- Hinge bracket between a tote robot's lifting deck and the top end of a lift arm.
- Datum: pivot axis for height and length; the robot's middle plane for y.
- Deck: flat underside 21 mm above the pivot, outer edge at y 150, M4 threads 23 mm fore and aft of the pivot at y 143.
- Pivot: 15 mm pin from the inner side, in a flanged bush 17 mm outside and 9 mm long. The flange's face lies at y 136.8, and the pin's 23 mm head at y 124.5 to 127.5.
- The arm swings at y 137.1 to 145; its round end has a 14.5 mm radius. From the pivot it slopes down toward the front, at 10 to 41 degrees.
- Room inboard ends at the pin's head; behind that, the deck's track stands at y 124.
- Load: near the top of the lift, 3200 N upward from the arm if the deck jams at its rear edge, and 1400 N downward if it jams at its front edge; up to 480 N downward when the lift drives the deck onto its rests; about 70 N lengthwise in braking.
- Indoors, dry. Number needed: 1200 a year.

The arm's end occupies the place under the screws, so the bracket is an upright inboard of the arm with a flange reaching over it. That L section is milled from 6061-T6.

The upright is 7.94 mm thick, from y 127.8 to 135.8, and bored 17 mm for the bush, whose flange adds the last millimetre. It narrows from the flange down to a rounded foot 14.5 mm below the pivot, which keeps 6 mm under the bore.

The flange is 58 mm long and 5 mm thick, and ends flush with the deck's edge. Its underside is 16 mm above the pivot, so the arm's 14.5 mm end turns beneath it with 1.5 mm to spare. The screws' heads hang 4 mm lower; at 10 degrees the arm passes the front one with 0.7 mm to spare.

The arm's load runs straight up the upright into the deck. The two M4 screws, put in from below, hold the bracket in place, take braking, and carry the arm's downward pull, which is greatest, 1400 N, when the deck jams at its front edge. Levered about the flange's outer edge, that is 1400 x 18.2 / 7 = 3640 N, or about 1820 N a screw, against the 5 kN proof load of an M4 of class 8.8. The flange's holes are drilled in a jig, then the part is anodised with the bush's seat masked.

The model, in FreeCAD:

```python
"""Deck clevis. Fixed pivot under the deck.

x runs along the robot and y up, both from the pivot's axis; z runs outward from the bracket's inner face, which lies at the brief's y 127.8.
"""

import math
import FreeCAD as App
import Part
from FreeCAD import Vector

ARM_T = 7.94
CLEAR = {3: 3.4, 4: 4.5, 5: 5.5, 6: 6.6}
LEAD_IN = 0.5
END_PLAY = 0.3
ARM_Y = 145
BIG_PIN = 15
BUSH_WALL = 1
OUTER_IN = ARM_Y - ARM_T
INNER_OUT = OUTER_IN - BUSH_WALL - END_PLAY
INNER_IN = INNER_OUT - ARM_T
DECK_Y = 150
DECK_UP = 21
CLEVIS_L, CLEVIS_T, CLEVIS_SCREWS, CLEVIS_SCREW_Y = 58, 5, 46, 143

SIDES = (-1, 1)


def outline(corners):
    """A face through corners (x, y) or (x, y, radius)."""
    points = [Vector(c[0], c[1], 0) for c in corners]
    bends = []
    for i, corner in enumerate(corners):
        p = points[i]
        if len(corner) < 3:
            bends.append((p,))
            continue
        radius = corner[2]
        back = (points[i - 1] - p).normalize()
        ahead = (points[(i + 1) % len(points)] - p).normalize()
        inward = (back + ahead).normalize()
        half_angle = back.getAngle(ahead) / 2
        length = radius / math.tan(half_angle)
        middle = p + inward * (radius / math.sin(half_angle) - radius)
        bends.append((p + back * length, middle, p + ahead * length))
    edges = []
    for i, bend in enumerate(bends):
        edges.append(Part.LineSegment(bends[i - 1][-1], bend[0]).toShape())
        if len(bend) == 3:
            edges.append(Part.Arc(*bend).toShape())
    return Part.Face(Part.Wire(edges))


def mirrored(half, across_x=True):
    """Corners of a half outline, and those of its mirror image about the x or the y axis."""
    return half + [((c[0], -c[1]) if across_x else (-c[0], c[1])) + tuple(c[2:]) for c in reversed(half)]


BIG_BUSH_SEAT = BIG_PIN + 2 * BUSH_WALL

under = DECK_UP - CLEVIS_T
arm = outline(mirrored([(CLEVIS_L / 2, DECK_UP), (CLEVIS_L / 2, under), (CLEVIS_L / 2 - 6, under, 5.5), (11, -14.5, 12)], across_x=False)).extrude(Vector(0, 0, ARM_T))
plate = Part.makeBox(CLEVIS_L, CLEVIS_T, DECK_Y - INNER_IN, Vector(-CLEVIS_L / 2, under, 0))
clevis = arm.fuse(plate).removeSplitter()

clevis = clevis.cut(Part.makeCylinder(BIG_BUSH_SEAT / 2, ARM_T + 2, Vector(0, 0, -1)))
clevis = clevis.cut(Part.makeCone(BIG_BUSH_SEAT / 2, BIG_BUSH_SEAT / 2 + LEAD_IN, LEAD_IN, Vector(0, 0, ARM_T - LEAD_IN)))
for s in SIDES:
    clevis = clevis.cut(Part.makeCylinder(CLEAR[4] / 2, CLEVIS_T + 2, Vector(s * CLEVIS_SCREWS / 2, under - 1, CLEVIS_SCREW_Y - INNER_IN), Vector(0, 1, 0)))

result = clevis.removeSplitter()
Part.show(result)
```
